In a toy car's wheel drive, this gear takes the motor's motion and passes it, slowed, to the next shaft. Heights are measured from the motor's front face, away from the motor.

- It turns freely on a fixed steel pin, 1.5 mm across.
- Driving pinion: nylon, 10 teeth, module 0.4, profile shift +0.4, 8.8 mm away, height 2.2 to 5.5 mm.
- Driven wheel: nylon, 33 teeth, module 0.4, profile shift -0.4, 8.4 mm away, height 4.4 to 6.2 mm.
- Housing faces at heights 2.5 and 6.3 mm keep it in place along the pin.
- The housing wall is 7.35 mm from the pin's axis.
- The motor runs at up to 13,000 rpm and gives 0.0023 N m at its current limit.
- The driven wheel is pushed into mesh from the side, along its pin.
- Greased once, for life. 400,000 a year.

The centre distances settle the teeth. At module 0.4, 8.8 mm means 44 teeth in all, so the wheel has 34; 8.4 mm means 42, so the pinion has 9. Profile shifts opposite to the mates' keep those centres standard, and +0.4 relieves the undercut of so small a pinion.

The wheel is 14.1 mm across, which leaves 0.3 mm to the housing. It is 1.5 mm thick and ends 0.2 mm above the driven wheel. The pinion below it is 2 mm long, and its lower end is chamfered to lead the next wheel in.

At the current limit the pinion carries 0.0023 x 3.4 x 0.9 / 0.0018 = 3.9 N. On the 1.4 mm of shared face that the chamfer leaves whole, that is about 20 MPa with a form factor of 0.35, which acetal takes easily. Acetal also wears little against the nylon mates and on a steel pin.

It is injection moulded in one piece, with a 1.55 mm bore.

The part in build123d (millimetres):

```python
"""First gear, with the motor above it: the motor's front face lies at z = -6.1, and the brief's heights run down from there."""

import math
from build123d import *

DRAFT = 0.7  # degrees
MOTOR_Z = -6.1
MOTOR_BOSS_H = 1.6
MOTOR_SHAFT_L = 5.5
MODULE, SHIFT, BACKLASH, TIP_CUT = 0.4, 0.4, 0.06, 0.04  # the backlash comes off the wheels' teeth, the cut off the pinions' tips
STAGES = [(10, 34), (9, 33), (9, 35)]  # teeth of pinion and wheel
LAYERS = [(-10.3, -8.8), (-12.3, -10.5), (-15.9, -12.8)]  # the three wheels
GATE_ROOM = 0.6  # between the motor's boss and its pinion, whose gate stands up to 0.5 proud
PINIONS = [(MOTOR_Z - MOTOR_SHAFT_L, MOTOR_Z - MOTOR_BOSS_H - GATE_ROOM), (LAYERS[1][0], LAYERS[0][0]), (-16.3, LAYERS[1][0])]  # their pinions
GEAR_PIN_D = 1.5
GEAR_PIN_PLAY = 0.05
UP, DOWN = (0, 0, 1), (0, 0, -1)
SIDES = (1, -1)
ON_FLOOR = (Align.CENTER, Align.CENTER, Align.MIN)


def tan(degrees):
    return math.tan(math.radians(degrees))


def polar(r, degrees):
    return r * math.cos(math.radians(degrees)), r * math.sin(math.radians(degrees))


def boss(at, d, height, way=UP, draft=DRAFT, mode=Mode.ADD):
    """A round boss or cored pocket, d across at its foot, that narrows along way."""
    with Locations(Plane(at, z_dir=way)):
        Cone(d / 2, d / 2 - height * tan(draft), height, align=ON_FLOOR, mode=mode)


def pin(at, d, height, way=UP, mode=Mode.ADD):
    with Locations(Plane(at, z_dir=way)):
        Cylinder(d / 2, height, align=ON_FLOOR, mode=mode)


def hole(at, d, depth, way=UP, lead=0.0):
    """A straight hole, with a lead-in at its mouth."""
    pin(at, d, depth, way, Mode.SUBTRACT)
    if lead:
        boss(at, d + 2 * lead, lead, way, 45, Mode.SUBTRACT)


def outline(plane, points, radius=0.0):
    with BuildSketch(plane) as shape:
        with BuildLine():
            Polyline(*points, close=True)
        make_face()
        if radius:
            fillet(shape.vertices(), radius)
    return shape.sketch


def turned(points, mode=Mode.ADD):
    """A profile of (radius, z) revolved about z."""
    revolve(outline(Plane.XZ, points), Axis.Z, mode=mode)


def gear_outline(z, teeth, shift):
    """Involute teeth of 20 degrees; the first points along +x. Pinions have the positive shift."""
    pitch = MODULE * teeth / 2
    thinned, cut = (0, TIP_CUT) if shift > 0 else (BACKLASH, 0)
    base, root, tip = pitch * math.cos(math.radians(20)), pitch + MODULE * (shift - 1.2), pitch + MODULE * (shift + 1) - cut
    involute = lambda angle: math.tan(angle) - angle
    half = lambda r: math.degrees((math.pi / 2 + 2 * shift * tan(20) - thinned / MODULE) / teeth + involute(math.radians(20)) - involute(math.acos(min(base / r, 1))))
    start = max(base, root)
    radii = [start + (tip - start) * share for share in (0, 0.15, 0.4, 0.7, 1)]
    with BuildSketch(Plane.XY.offset(z)) as gear:
        with BuildLine():
            for k in range(teeth):
                middle, following = 360 * k / teeth, 360 * (k + 1) / teeth
                for side in SIDES:
                    Spline(*[polar(r, middle + side * half(r)) for r in radii])
                    if root < start:
                        Line(polar(root, middle + side * half(start)), polar(start, middle + side * half(start)))
                Line(polar(tip, middle - half(tip)), polar(tip, middle + half(tip)))
                Line(polar(root, middle + half(start)), polar(root, following - half(start)))
        make_face()
    return gear.sketch


def pinion_teeth(stage):
    """Their lower ends are chamfered, to lead the wheel into mesh."""
    (low, high), teeth = PINIONS[stage], STAGES[stage][0]
    lead = MODULE * (teeth / 2 + SHIFT)
    with BuildPart() as pinion:
        extrude(gear_outline(high, teeth, SHIFT), high - low, dir=DOWN)
        turned([(0, low), (lead, low), (lead + high - low, high), (0, high)], Mode.INTERSECT)
    return pinion.part


stage = 0

low, high = LAYERS[stage]
with BuildPart() as gear:
    extrude(gear_outline(high, STAGES[stage][1], -SHIFT), high - low, dir=DOWN)
    add(pinion_teeth(stage + 1))
    hole((0, 0, high), GEAR_PIN_D + GEAR_PIN_PLAY, 7, DOWN, 0.3)

result = gear.part
```
